- A hand-turned sleeve that locks a folding rotor arm straight, without play, and stays tight under vibration.
- Datum: the fold's pivot, x = 0, measured outward along the arm.
- Fixed root: end face at x = 19, then a half-round cone, 44.8 across at x = 38 and growing by 3.5° a side toward the pivot.
- Swinging arm: outside thread 44 × 3 mm from x = 40 to 69.5; neck 40 across to x = 80; then a 36 mm tube.
- An O-ring on the tube at x = 80 to 82.7 is 41.3 across and should rub in the sleeve.
- Load: up to 87 N m of bending about the pivot, in the plane of the half cone's flat side, shared with the hinge pins.
- It must back off clear of the cone and stay on the arm.
- Worked with wet gloves; crop chemicals; 60,000 a year.

The sleeve must pull two parts together and take up wear, so its mouth is a matching 3.5° cone. Seated, it has 4 mm of travel left, worth 0.5 mm on the diameter.

If the pins gave no help, 87 N m would put 2.8 kN on the cone, 31 mm from the pivot. In that direction the half cone bears on only about 19 × 13.5 mm, so the pressure is 11 MPa, which suits glass-filled nylon.

Inside, the diameters only step down: cone, thread, neck, tube. A plain core therefore draws out of the mould, and the thread is cut on a lathe afterwards. This avoids an unscrewing core.

Nine turns of thread engage. Six turns, 18 mm, clear the cone. The O-ring is squeezed in a bore of about 40.5 mm and drags against loosening.

The body is 52 mm across and 66 mm long, with 18 flutes for grip. They leave at least 2 mm over the thread.

The model, in FreeCAD:

```python
"""Lock sleeve. z runs outward along the arm from the fold's pivot; it is the brief's x."""

import math
import FreeCAD as App
import Part
from FreeCAD import Vector

DRAFT = 1.5
TUBE_D = 36
THREAD_D = 44
KNUCKLE_NECK = 40
TONGUE_D = 44.8
TONGUE_TAPER = 3.5
TONGUE_END = 38
SLEEVE_FROM, SLEEVE_TO, SLEEVE_D, SLEEVE_FLUTES = 23.5, 89.5, 52, 18  # seated, it has 4 of travel left, which takes up 0.5 on the cone


def tan(degrees):
    return math.tan(math.radians(degrees))


def turned(profile):
    """A profile of (diameter, z) revolved about the z axis."""
    points = [Vector(d / 2, 0, z) for d, z in profile]
    section = Part.Face(Part.makePolygon(points + points[:1]))
    return section.revolve(Vector(0, 0, 0), Vector(0, 0, 1), 360)


def tongue_d(x):
    return TONGUE_D + 2 * (TONGUE_END - x) * tan(TONGUE_TAPER)


SLEEVE_THREAD = (42.5, 76)

start, end = SLEEVE_THREAD
sleeve = turned([
    (tongue_d(SLEEVE_FROM) + 1, SLEEVE_FROM),
    (SLEEVE_D, SLEEVE_FROM),
    (SLEEVE_D - 1.6, SLEEVE_TO - 10),
    (45, SLEEVE_TO),
    (TUBE_D + 1, SLEEVE_TO),
    (TUBE_D + 1, SLEEVE_TO - 2.5),
    (KNUCKLE_NECK + 0.35, SLEEVE_TO - 2.5),
    (KNUCKLE_NECK + 0.6, end),
    (THREAD_D, end),
    (THREAD_D, start),
    (tongue_d(start) + 0.02, start),
    (tongue_d(SLEEVE_FROM + 1) + 0.02, SLEEVE_FROM + 1),
])

# grip flutes, 7.4 across at the outer end and narrowing inward
flute_from = SLEEVE_FROM + 10
flute_length = SLEEVE_TO - flute_from
flute = Part.makeCone(7.4 / 2 - flute_length * tan(DRAFT), 7.4 / 2, flute_length,
                      Vector((SLEEVE_D + 3) / 2, 0, flute_from))
flutes = [flute.rotated(Vector(0, 0, 0), Vector(0, 0, 1), k * 360 / SLEEVE_FLUTES) for k in range(SLEEVE_FLUTES)]

result = sleeve.cut(flutes).removeSplitter()
Part.show(result)
```
